First arm of a bench robot, between shoulder and elbow drives. Datum: shoulder axis, top face z = 0, elbow axis at x 225.
- Shoulder output below: 52 mm disc, face at z −13, eight M6 on 32. Round it stands the fixed reducer: a 72 mm housing up to z −17, and screw heads on an 82 mm circle up to z −36.
- Elbow output above: 44 mm disc, face at z −2, six M5 on 27, screwed from below.
- The second arm sweeps 2 mm above the top. A stop block stands on it, with M8 screws at x 72 and 98, 3.5 kN sideways.
- End stops: 30 mm buffers centred at radius 82, z −30, meet faces 13 mm either side of the centreline; 8.2 kN.
- Beside those faces, keep clear from radius 58 out to x 108: buffers and their post, which begin at radius 67, reach up to z −14. The base lies at z −52.
- 4 mm gauge pin holes at x −56 and 188.5.
- 100 N upward at 400 mm from the shoulder.
- 1,000 a year, indoors.

The arm must be stiff and light, and 1,000 a year justify a die, so it is a gravity die casting in A356. I make it a trough, open below: 34 mm deep at the shoulder, where 100 N makes 40 N m, and rising to 17 mm at the elbow. The top is 9 mm; the side walls are 9 mm where they meet it and, with the draft, 7 mm at their lower edge. Ribs of 7 mm, or 5 mm at their lower edge, cross it at 48° to its length, to hold it against twist, since an open trough is soft in torsion.

A keel 26 mm wide runs along the middle and drops 13 mm below the arm at radius 82. It meets the buffers and takes the stop block's M8 threads. It ends at z −47, 5 mm above the base. Beside it both flanks are open up to the 9 mm top, so the arm swings over the post with 5 mm to spare.

The elbow end is a solid hub, with the M5 heads sunk from below. The seats are bored after casting: 52 mm at the shoulder and 44 mm at the elbow.

CAD program (CadQuery, mm):

```python
"""Arm 1."""

import math
import cadquery as cq

PITCH = {3: 0.5, 4: 0.7, 5: 0.8, 6: 1, 8: 1.25}  # ISO 261 coarse threads
CLEAR = {3: 3.4, 4: 4.5, 5: 5.5, 6: 6.6, 8: 9}  # ISO 273 clearance holes
LEAD_IN = 0.5  # chamfer of bores, spigots and shaft ends
EDGE_BREAK = 0.4  # chamfer of the cut edges that a hand or a cable meets
DRAFT = 2  # degrees, on the die castings


class Reducer:
    """A strain wave unit with its crossed roller bearing: output face on z = 0, motor toward +z."""

    def __init__(self, output, output_spots, output_screw):
        self.output = output
        self.output_spots = output_spots
        self.output_screw = output_screw


def polar(r, degrees):
    return r * math.cos(math.radians(degrees)), r * math.sin(math.radians(degrees))


def bolt_circle(d, count, start=0):
    return [polar(d / 2, start + k * 360 / count) for k in range(count)]


def slope(degrees):
    return math.tan(math.radians(degrees))


ARM_1_LENGTH = 225
ARM_1_TOP = 200
SHOULDER = Reducer(output=52, output_spots=bolt_circle(32, 8), output_screw=6)
ELBOW = Reducer(output=44, output_spots=bolt_circle(27, 6), output_screw=5)
SPIGOT = 2
PLATE_THICK = 12
STOP_RADIUS = 82
STOP_Z = 158
KEEL_WIDTH, KEEL_LENGTH, KEEL_DROP = 26, 40, 13  # the keel of arm 1, which meets the buffers
ZERO_PIN, SHOULDER_ZERO, ELBOW_ZERO = 4, 56, 36.5  # a gauge pin in H7 holes, so far behind each axis, sets the encoder's zero
ARM_1_RADII, ARM_1_DEPTHS, ARM_1_RAMP, ARM_1_EDGE, ARM_1_ROUND = (48, 44), (34, 17), (170, 240), 3, 1
ARM_1_WALL, ARM_1_RIB, ARM_1_CROSS, ARM_1_SLANT = 9, 7, 149, 48
NICHE_R, NICHE_END = 58, 108  # the flanks are open beside the keel, from that radius on, so the arm swings over its buffers
SHOULDER_WELL, ELBOW_HUB, ZERO_EAR, SHOULDER_HUB = 39, 42, 7, 15  # three radii and a thickness
SHOULDER_FACE, ELBOW_HEADS = -13, -12  # where the shoulder reducer bears, and the elbow's screws
SHOULDER_HEADS = (10.5, 6.5)  # counterbores of the shoulder's screws
ELBOW_SPOTS = [(ARM_1_LENGTH + x, y) for x, y in ELBOW.output_spots]
ARM_1_ZERO_SPOTS = [(-SHOULDER_ZERO, 0), (ARM_1_LENGTH - ELBOW_ZERO, 0)]
ELBOW_STOP_SPOTS = [(72, 0), (98, 0)]


def seat(at, out, d, depth):
    """The cutter of a bore with its lead-in chamfer."""
    at, into = cq.Vector(at), cq.Vector(out) * -1
    bore = cq.Solid.makeCylinder(d / 2, depth, at, into)
    return cq.Workplane(obj=bore).union(cq.Workplane(obj=cq.Solid.makeCone(d / 2 + LEAD_IN, d / 2, LEAD_IN, at, into)))


def sharp_edges(part):
    """The outside edges at which a piece's skin turns by more than 30 degrees."""
    solid = part.solids().val()
    edges = []
    for edge in solid.Edges():
        middle = edge.positionAt(0.5)
        normals = [face.normalAt(middle) for face in edge.ancestors(solid, "Face").Faces()]
        n1, n2 = normals[0], normals[-1]
        # beside an outside edge, a small step along n1 - n2 leaves the material
        if math.degrees(n1.getAngle(n2)) > 30 and not solid.isInside(middle + (n1 - n2) * 0.01):
            edges.append(edge)
    return edges


def arm_1_outline(grow, z=0):
    r1, r2 = (r + grow for r in ARM_1_RADII)
    angle = math.degrees(math.acos((r1 - r2) / ARM_1_LENGTH))
    (x1, y1), (x2, y2) = polar(r1, angle), polar(r2, angle)
    return (
        cq.Workplane("XY", origin=(0, 0, z))
        .moveTo(x1, y1)
        .threePointArc((-r1, 0), (x1, -y1))
        .lineTo(ARM_1_LENGTH + x2, -y2)
        .threePointArc((ARM_1_LENGTH + r2, 0), (ARM_1_LENGTH + x2, y2))
        .close()
        .val()
    )


def arm_1_casting():
    """A trough, open below, with a keel, diagonal ribs against twist and a solid hub at the elbow. The die parts under the round of the top edge."""
    deep, shallow = ARM_1_DEPTHS
    keel = KEEL_WIDTH + 2 * (ARM_1_TOP - ARM_1_WALL - PLATE_THICK - STOP_Z) * slope(DRAFT)  # at its root
    levels = [(z, -abs(z + ARM_1_EDGE) * slope(DRAFT)) for z in (-deep, -ARM_1_EDGE, 0)]

    body = cq.Solid.makeLoft([arm_1_outline(grow, z) for z, grow in levels], True)
    arm = cq.Workplane(obj=body).faces(">Z").edges().fillet(ARM_1_EDGE - 0.5)

    slots = [
        cq.Workplane("XY", origin=(ZERO_EAR - SHOULDER_ZERO, 0, z))
        .slot2D(2 * ZERO_EAR + 2 * (ZERO_EAR + grow), 2 * (ZERO_EAR + grow))
        .val()
        for z, grow in levels
    ]
    ear = cq.Workplane(obj=cq.Solid.makeLoft(slots, True)).faces(">Z").edges().fillet(ARM_1_EDGE - 1)
    arm = arm.union(ear)
    arm = (
        arm.edges()
        .filter(
            lambda e: -ARM_1_RADII[0] < e.Center().x
            and e.BoundingBox().zlen > 0.1
            and e.BoundingBox().xmax < ZERO_EAR - ARM_1_RADII[0]
        )
        .fillet(2)
    )

    # the underside rises toward the elbow
    relief = (
        cq.Sketch()
        .polygon([
            (0, -deep),
            (0, -2 * deep),
            (2 * ARM_1_LENGTH, -2 * deep),
            (2 * ARM_1_LENGTH, -shallow),
            (ARM_1_RAMP[1], -shallow),
            (ARM_1_RAMP[0], -deep),
            (0, -deep),
        ])
        .vertices(cq.selectors.BoxSelector((ARM_1_RAMP[0] - 1, -deep - 1, -1), (ARM_1_RAMP[1] + 1, -shallow + 1, 1)))
        .fillet(40)
    )
    arm = arm.cut(cq.Workplane("XZ").placeSketch(relief).extrude(2 * ARM_1_RADII[0], both=True))

    root, tip = KEEL_LENGTH / 2, KEEL_LENGTH / 2 - KEEL_DROP / slope(70)
    keel_points = [
        (-root - 4, 1),
        (-root - 4, 0),
        (-root, 0),
        (-tip, -KEEL_DROP),
        (tip, -KEEL_DROP),
        (root, 0),
        (root + 4, 0),
        (root + 4, 1),
        (-root - 4, 1),
    ]
    keel_side = (
        cq.Sketch()
        .polygon([(STOP_RADIUS + x, y - deep) for x, y in keel_points])
        .vertices(cq.selectors.BoxSelector((STOP_RADIUS - root - 1, -2 * deep, -1), (STOP_RADIUS + root + 1, 0, 1)))
        .fillet(3)
    )
    arm = arm.union(cq.Workplane("XZ").placeSketch(keel_side).extrude(keel / 2, both=True))

    pockets = (
        cq.Sketch()
        .face(arm_1_outline(-ARM_1_WALL))
        .push([(ARM_1_CROSS, 0)])
        .rect(ARM_1_LENGTH, ARM_1_RIB, angle=-ARM_1_SLANT, mode="s")
        .rect(ARM_1_LENGTH, ARM_1_RIB, angle=ARM_1_SLANT, mode="s")
        .reset()
        .push([(ARM_1_LENGTH, 0)])
        .rect(2 * ELBOW_HUB, 2 * ARM_1_RADII[0], mode="s")
        .reset()
        .rect(2 * (NICHE_END + ARM_1_RIB), 2 * ARM_1_RADII[0], mode="s")
        .push([(NICHE_END / 2, 0)])
        .rect(NICHE_END, 3 * NICHE_R)  # the niches
        .reset()
        .circle(NICHE_R, mode="s")
        .slot(2 * ARM_1_CROSS - keel, keel, mode="s")
        .clean()
        .vertices()
        .fillet(3)
    )
    depth = deep + KEEL_DROP
    for outline in pockets:
        top = outline.moved(cq.Location((0, 0, -ARM_1_WALL))).outerWire()
        bottom = top.offset2D(depth * slope(DRAFT), "intersection")[0].moved(cq.Location((0, 0, -depth)))
        pocket = cq.Workplane(obj=cq.Solid.makeLoft([top, bottom], True)).faces(">Z").edges().fillet(2)
        arm = arm.cut(pocket)

    well = cq.Solid.makeCone(
        SHOULDER_WELL + (deep - SHOULDER_HUB) * slope(DRAFT), SHOULDER_WELL, deep - SHOULDER_HUB, cq.Vector(0, 0, -deep)
    )
    arm = arm.cut(cq.Workplane(obj=well).faces(">Z").edges().fillet(2))

    # underside, ribs, keel and niches
    return arm.newObject([e for e in sharp_edges(arm) if e.Center().z < 1 - ARM_1_WALL]).fillet(ARM_1_ROUND)


arm = arm_1_casting()
arm = arm.cut(seat((0, 0, -SHOULDER_HUB), (0, 0, -1), SHOULDER.output, SHOULDER_HUB + SHOULDER_FACE))
arm = arm.cut(seat((ARM_1_LENGTH, 0, 0), (0, 0, 1), ELBOW.output, SPIGOT))

# the elbow's screws, with their heads below
elbow_heads = (
    cq.Workplane("XY", origin=(0, 0, ELBOW_HEADS))
    .pushPoints(ELBOW_SPOTS)
    .circle(10 / 2)
    .extrude(-(ARM_1_DEPTHS[0] + ELBOW_HEADS))
)
arm = arm.cut(elbow_heads)
arm = arm.pushPoints(ELBOW_SPOTS).hole(CLEAR[ELBOW.output_screw], ARM_1_DEPTHS[0])
arm = arm.newObject([
    e for e in sharp_edges(arm) if e.Center().x > ARM_1_LENGTH - ELBOW.output / 2 and e.Center().z < ELBOW_HEADS - 1
]).chamfer(EDGE_BREAK)

arm = (
    arm
    # the shoulder's screws
    .pushPoints(SHOULDER.output_spots)
    .cskHole(SHOULDER_HEADS[0], SHOULDER_HEADS[0] + 2 * EDGE_BREAK, 90, SHOULDER_HEADS[1])
    .pushPoints(SHOULDER.output_spots)
    .hole(CLEAR[SHOULDER.output_screw], -SHOULDER_FACE)
    # blind threads of the elbow stop, drilled deeper by their run-out
    .pushPoints(ELBOW_STOP_SPOTS)
    .hole(8, 18)
    .pushPoints(ELBOW_STOP_SPOTS)
    .hole(8 - PITCH[8], 18 + 3 * PITCH[8])
    # gauge pin holes
    .pushPoints(ARM_1_ZERO_SPOTS)
    .hole(ZERO_PIN, ARM_1_DEPTHS[0])
)

result = arm
```
